Each side of a mobile robot shows its state by a glowing ring round a plain disc. This part spreads the light. It stands in a round recess, 198 mm wide at its back face, 7 mm in front of a board of 176 mm diameter that carries a ring of blue LEDs. Four M3 screws come from behind on a 110 mm circle, at 45 degrees to the upright, and must find threads in it. An opaque disc of 180 mm is bonded on its front, centred. It is indoors, gets wiped with disinfectant, and carries only that disc. Quantity: 100 a year.

Only the rim outside the 180 mm disc may glow, so the diameter sets the width of the ring. At 195 mm I get 7.5 mm of light all round, and at least 1.5 mm of gap to the recess, enough that an off-centre part doesn't rub.

Tinted opal acrylic sheet scatters the light from the LEDs into the rim; a clear tint would let each LED show as a dot. It laser-cuts to a clean, glossy edge, which matters here because the edge is on show. But the cut leaves stress in that edge, as the hot inserts do round their holes, and disinfectant with alcohol in it crazes stressed acrylic. So I have each piece annealed at 80 °C for four hours and cooled slowly, with the inserts in and before the disc is bonded on.

The thickness comes from the threads. M3 threads tapped straight into acrylic crack easily, so I set brass inserts 5 mm long from the back, and 6 mm of sheet holds them whole. Their 4 mm holes go right through, so the laser cuts them too, and the opaque disc hides them. No screw shows from outside.

CAD program (build123d, mm):

```python
"""Diffuser."""

import math
from build123d import *

DIFFUSER_D = 195
DIFFUSER_T = 6
LIGHT_SCREW_R = 55
X, Y, Z = Vector(1, 0, 0), Vector(0, 1, 0), Vector(0, 0, 1)
STAND = (Align.CENTER, Align.CENTER, Align.MIN)
HANG = (Align.CENTER, Align.CENTER, Align.MAX)


def spot(point, way=Z, across=None):
    """A place whose z points along way."""
    across = across if across is not None else Y if abs(Vector(way).X) > 0.5 else X
    return Plane(point, across, way).location


def on_z(z, points, way=Z):
    return [spot((x, y, z), way) for x, y in points]


def ring(diameter, count, start=0):
    turns = [math.radians(start + 360 * k / count) for k in range(count)]
    return [(diameter / 2 * math.cos(a), diameter / 2 * math.sin(a)) for a in turns]


def bore(d, depth, spots):
    """Holes in the part being built, each from a spot down its z."""
    with Locations(*spots):
        Cylinder(d / 2, depth, align=HANG, mode=Mode.SUBTRACT)


LIGHT_SCREWS = ring(2 * LIGHT_SCREW_R, 4, 45)

# Annealed at 80 degrees C for 4 hours and cooled slowly, with the inserts in and before the disc is bonded on
with BuildPart() as diffuser:
    Cylinder(DIFFUSER_D / 2, DIFFUSER_T, align=STAND)
    bore(4, DIFFUSER_T, on_z(DIFFUSER_T, LIGHT_SCREWS))  # for M3 inserts

result = diffuser.part
```
